This piece bolts a servo motor to its machine and carries the front bearing. The flange face is the datum; distances run back into the motor.

Machine side: spigot 95 j6 x 3 mm, four 9 mm holes on a 115 mm circle on the diagonals. M8 x 20 bolts enter from behind.

Motor side: a tube with joint face at 46 mm, 115 mm square with 15 mm corners, bored 106 mm for a 7 mm register with a 103 x 1.5 O-ring. Four M5 tie rods on a 92 mm square end in nuts, with tips at 34 mm.

On the axis: a 24 x 35 x 7 shaft seal from 3 to 10 mm, then a steel bearing cup of 61.98 mm diameter from 11 to 42 mm. Four M4 x 10 screws on a 54 mm circle, with 8 mm copper washers, pull the cup forward from the flange side.

The bearing puts 783 N sideways at 27 mm and 220 N forward; torque peaks at 26 Nm. Sealing is IP64. Yearly need: 5,000.

The bolts decide the shape. Their holes lie inside the tube's outline, so between an 8 mm flange and the rear plate I draw in a neck, with a scoop behind each hole. Four slides in the die form it, and the back of the flange has 2° of draft for them. The tie nuts seat on the plate at 40 mm.

It is an A380 die casting, turned from both ends so that spigot, seal seat and cup bore run true. Inside the spigot the front is recessed to 7 mm behind the flange face, which leaves a 4 mm wall; eight ribs, 2.6 mm wide, tie the nose to the rim. Behind each flange hole the wall is thinner: the scoop comes in to 41 mm from the axis, the recess's floor goes out to 43.6 mm, and where they overlap only 1.5 mm is left between floor and flange back. This thin spot has outside air on both sides, so it seals nothing, and the neck's load enters the flange mainly beside it, at the four flats. Bosses give the face screws flat 9 mm seats for their washers.

The cup sits in a 62 mm bore from 11 to 26 mm and stops on the wall. The register is 105.92 mm, with a groove 103.6 mm at its root. In the 106 mm tube that leaves 1.2 mm for a 1.5 mm cord, a squeeze of 20 %.

CAD program (FreeCAD, mm):

```python
"""Front shield."""

import math
import FreeCAD as App
import Part
from FreeCAD import Vector

BODY, BODY_R = 115, 15
STOCK = 0.6  # machining stock on the die castings
PLAY = 0.08  # comes off each register and pilot
LEAD = 0.5  # lead-in chamfers
CLEAR = {2: 2.4, 2.5: 2.9, 3: 3.4, 4: 4.5, 5: 5.5}
FLANGE, FLANGE_T, FLANGE_CORNER_D = 103, 8, 137
FLANGE_DRAFT = 2  # of its back, along the die's slides
SPIGOT_D, SPIGOT_H, MOUNT_PCD, MOUNT_D = 95, 3, 115, 9
RECESS_D, RECESS_Z, FRONT_WALL = 88.5, 7, 4
NOSE_D, NOSE_BORE = 41, 26
RIBS, RIB_W, RIB_Z = 8, 2.6, 0.4
RIB_DRAFT = 3
RETAINER_PCD, FACE_BOSS_D, FACE_BOSS_Z, FACE_SEAT_D, FACE_SEAT_Z = 54, 13.5, 3, 9, 6.5
NECK = [(FLANGE_T, 14, 41), (35, 17, 44.5), (37.5, 17.5, 48), (40, 17.5, 48.2)]  # z, half of the flat land, radius at the scoop
PLATE_Z, FRONT_L = NECK[-1][0], 46
GUSSET_W, GUSSET_Z = 3.6, 11
SEAL = (24, 35, 7)  # DIN 3760
SEAL_X = 3
RETAINER_X = RECESS_Z + FRONT_WALL
RETAINER_D = 62
FRONT_HUB_D, FRONT_HUB_Z = RETAINER_D + 6, 26
REGISTER_D, REGISTER_L, REGISTER_BORE = 106, 7, 98
O_GROOVE_D = 103.6
O_GROOVE_W = 2
O_GROOVE_AT = 3.5
TIE_PITCH = 92
ORIGIN, AXIS = Vector(0, 0, 0), Vector(0, 0, 1)


def polar(r, angle, z=0):
    return Vector(r * math.cos(math.radians(angle)), r * math.sin(math.radians(angle)), z)


def outline(points):
    return Part.Face(Part.makePolygon(points + [points[0]]))


def turned(*points):
    """Half section (radius, z), revolved about Z."""
    return outline([Vector(r, 0, z) for r, z in points]).revolve(ORIGIN, AXIS, 360)


def around(shape, count, start=0):
    """Copies of the shape, evenly spaced about Z."""
    return [shape.rotated(ORIGIN, AXIS, start + i * 360 / count) for i in range(count)]


def register_cut(z, way):
    """What the lathe takes off round a shield's register: joint face at z, O-ring groove, lead-in."""
    r, root, far = (REGISTER_D - PLAY) / 2, O_GROOVE_D / 2, REGISTER_L + 2
    near_side, far_side = O_GROOVE_AT - O_GROOVE_W / 2, O_GROOVE_AT + O_GROOVE_W / 2
    points = [(BODY, 0), (r, 0), (r, near_side), (root, near_side), (root, far_side), (r, far_side), (r, REGISTER_L - LEAD),
              (r - LEAD, REGISTER_L), (REGISTER_BORE / 2 - 1, REGISTER_L), (REGISTER_BORE / 2 - 1, far), (BODY, far)]
    return turned(*[(a, z + way * b) for a, b in points])


def neck_section(z, half, land, scoop):
    """Four flat lands, with a scoop between them behind each flange hole."""
    edges = []
    for turn in range(0, 360, 90):
        rotation = App.Rotation(AXIS, turn)
        a, b, c = [rotation.multVec(Vector(x, y, z)) for x, y in ((half, -land), (half, land), (land, half))]
        edges.append(Part.makeLine(a, b))
        edges.append(Part.Arc(b, polar(scoop, turn + 45, z), c).toShape())
    return Part.Wire(edges)


def edges_at(shape, z, within=1000):
    """The edges that lie in the plane z, inside a radius."""
    found = []
    for e in shape.Edges:
        first, last = e.ParameterRange
        start, middle, end = [e.valueAt(t) for t in (first, (first + last) / 2, last)]
        if all(abs(p.z - z) < 1e-4 for p in (start, middle, end)) and math.hypot(middle.x, middle.y) < within:
            found.append(e)
    return found


def front_shield_casting():
    half, floor, back = FLANGE / 2, RECESS_Z + FRONT_WALL, FRONT_L + STOCK
    front, tip = -SPIGOT_H - STOCK, back + REGISTER_L
    neck = Part.makeLoft([neck_section(z, half, land, scoop) for z, land, scoop in NECK], True, True)
    plate = Part.makeBox(BODY, BODY, back - PLATE_Z, Vector(-BODY / 2, -BODY / 2, PLATE_Z))
    plate = plate.makeFillet(BODY_R, [e for e in plate.Edges if e.BoundBox.ZLength > 1])
    shield = neck.fuse(plate).removeSplitter()
    shield = shield.makeFillet(1.5, edges_at(shield, PLATE_Z, within=half + 2))

    rim, slope = FLANGE_CORNER_D / 2 + STOCK, math.tan(math.radians(FLANGE_DRAFT))
    flange = turned((0, -STOCK), (rim, -STOCK), *[(r, FLANGE_T + (MOUNT_PCD / 2 - r) * slope) for r in (rim, 0)])
    flange = flange.common(Part.makeBox(FLANGE, FLANGE, FRONT_L, Vector(-half, -half, -FRONT_L / 2)))
    shield = shield.fuse(flange).removeSplitter()
    scoop_feet = []
    for turn in range(45, 360, 90):
        point = Part.Vertex(polar(NECK[0][2], turn, FLANGE_T))
        scoop_feet.append(min(shield.Edges, key=lambda e: e.distToShape(point)[0]))
    shield = shield.makeFillet(1.5, scoop_feet)

    side = outline([Vector(x, -GUSSET_W, z) for x, z in
                    ((half - 1, GUSSET_Z), (half, GUSSET_Z), (BODY / 2, PLATE_Z), (half - 1, PLATE_Z))])
    plan = outline([Vector(half - 1, -GUSSET_W / 2 - 0.3, 0), Vector(BODY / 2, -GUSSET_W / 2, 0),
                    Vector(BODY / 2, GUSSET_W / 2, 0), Vector(half - 1, GUSSET_W / 2 + 0.3, 0)])
    gusset = side.extrude(Vector(0, 2 * GUSSET_W, 0)).common(plan.extrude(Vector(0, 0, PLATE_Z)))
    shield = shield.fuse(around(gusset, 4)).removeSplitter()

    # spigot, and the recess inside it round the nose
    spigot = turned((0, front), (SPIGOT_D / 2 + STOCK - 0.1, front), (SPIGOT_D / 2 + STOCK + 0.1, 0), (0, 0))
    shield = shield.fuse(spigot).removeSplitter()
    recess = turned((0, front), (RECESS_D / 2, front), (RECESS_D / 2 - 0.6, RECESS_Z), (NOSE_D / 2 + 0.4, RECESS_Z), (NOSE_D / 2, 0), (0, 0))
    shield = shield.cut(recess.rotated(ORIGIN, AXIS, 180 / RIBS))  # its seam runs into a rib

    rib_h = RECESS_Z - RIB_Z + 0.5
    middle, rib_l = (RECESS_D + NOSE_D) / 4, (RECESS_D - NOSE_D) / 2 + 2
    sections = []
    for z, grow in ((RIB_Z, 0), (RIB_Z + rib_h, rib_h * math.tan(math.radians(RIB_DRAFT)))):
        x, y = rib_l / 2 + grow, RIB_W / 2 + grow
        corners = [Vector(middle + a * x, b * y, z) for a, b in ((-1, -1), (1, -1), (1, 1), (-1, 1))]
        sections.append(Part.makePolygon(corners + [corners[0]]))
    rib = Part.makeLoft(sections, True)
    shield = shield.fuse(around(rib, RIBS, 180 / RIBS)).removeSplitter()
    # on the -x side, so that the seam of each boss is inside the nose
    boss = Part.makeCone(FACE_BOSS_D / 2, FACE_BOSS_D / 2 + 0.3, RECESS_Z - FACE_BOSS_Z + 0.5, Vector(-RETAINER_PCD / 2, 0, FACE_BOSS_Z))
    shield = shield.fuse(around(boss, 4)).removeSplitter()
    shield = shield.makeFillet(0.8, edges_at(shield, RECESS_Z, within=RECESS_D / 2))

    # register, the room in the neck, and the bearing hub in it
    register = turned((REGISTER_BORE / 2, back), (REGISTER_D / 2 + STOCK + 0.15, back), (REGISTER_D / 2 + STOCK - 0.15, tip), (REGISTER_BORE / 2 + 0.4, tip))
    shield = shield.fuse(register).removeSplitter()
    shield = shield.cut(Part.makeLoft([neck_section(floor, half - 5.2, 11, 37), neck_section(back, half - 4.2, 12, 41.5)], True))
    shield = shield.cut(turned((0, PLATE_Z + 3.5), (REGISTER_BORE / 2 - 1.5, PLATE_Z + 3.5), (REGISTER_BORE / 2, back), (0, back)))
    hub = Part.makeCone(FRONT_HUB_D / 2 + 0.7, FRONT_HUB_D / 2, FRONT_HUB_Z + STOCK - floor, Vector(0, 0, floor))
    shield = shield.fuse(hub).removeSplitter()
    shield = shield.makeFillet(1, edges_at(shield, floor, within=half - 3))

    # cored leads of a face screw's seat and hole
    sunk = FACE_SEAT_Z - STOCK
    pin = turned((0, FACE_BOSS_Z), (4.1, FACE_BOSS_Z), (3.9, sunk), (2.05, sunk), (1.75, sunk + 3), (0, sunk + 3))
    shield = shield.cut(around(pin.translated(Vector(RETAINER_PCD / 2, 0, 0)), 4))
    nose, seal, seat = [d / 2 - STOCK for d in (NOSE_BORE, SEAL[1], RETAINER_D)]
    return shield.cut(turned((0, 0), (nose - 0.1, 0), (nose + 0.1, SEAL_X + STOCK), (seal - 0.2, SEAL_X + STOCK), (seal + 0.3, RETAINER_X + STOCK),
                             (seat - 0.2, RETAINER_X + STOCK), (seat + 0.3, FRONT_HUB_Z + STOCK), (0, FRONT_HUB_Z + STOCK)))


FRONT_BORE = [(FRONT_HUB_D / 2 + 1, FRONT_HUB_Z), (RETAINER_D / 2 + LEAD, FRONT_HUB_Z), (RETAINER_D / 2, FRONT_HUB_Z - LEAD), (RETAINER_D / 2, RETAINER_X),
              (SEAL[1] / 2 + LEAD, RETAINER_X), (SEAL[1] / 2, SEAL_X + SEAL[2]), (SEAL[1] / 2, SEAL_X), (NOSE_BORE / 2, SEAL_X), (NOSE_BORE / 2, -1)]

shield = front_shield_casting()
spigot, corner = SPIGOT_D / 2, FLANGE_CORNER_D / 2
shield = shield.cut(turned((spigot - 5, -SPIGOT_H - 2), (spigot - 5, -SPIGOT_H), (spigot - LEAD, -SPIGOT_H), (spigot, LEAD - SPIGOT_H), (spigot, 0), (corner, 0),
                           (corner, FLANGE_T + 1), (BODY, FLANGE_T + 1), (BODY, -SPIGOT_H - 2)))
shield = shield.cut(register_cut(FRONT_L, 1))
shield = shield.cut(turned(*FRONT_BORE, (0, -1), (0, FRONT_HUB_Z + 2), (FRONT_BORE[0][0], FRONT_HUB_Z + 2)))
shield = shield.cut(around(Part.makeCylinder(MOUNT_D / 2, FLANGE_T + 1, Vector(MOUNT_PCD / 2, 0, 0)), 4, 45))
shield = shield.cut([Part.makeCylinder(CLEAR[5] / 2, FRONT_L - PLATE_Z, Vector(x, y, PLATE_Z))
                     for x in (-TIE_PITCH / 2, TIE_PITCH / 2) for y in (-TIE_PITCH / 2, TIE_PITCH / 2)])
shield = shield.cut(around(Part.makeCylinder(CLEAR[4] / 2, RETAINER_X, Vector(RETAINER_PCD / 2, 0, 0)), 4))
shield = shield.cut(around(Part.makeCylinder(FACE_SEAT_D / 2, FACE_SEAT_Z, Vector(RETAINER_PCD / 2, 0, 0)), 4))

result = shield.removeSplitter()
Part.show(result)
```
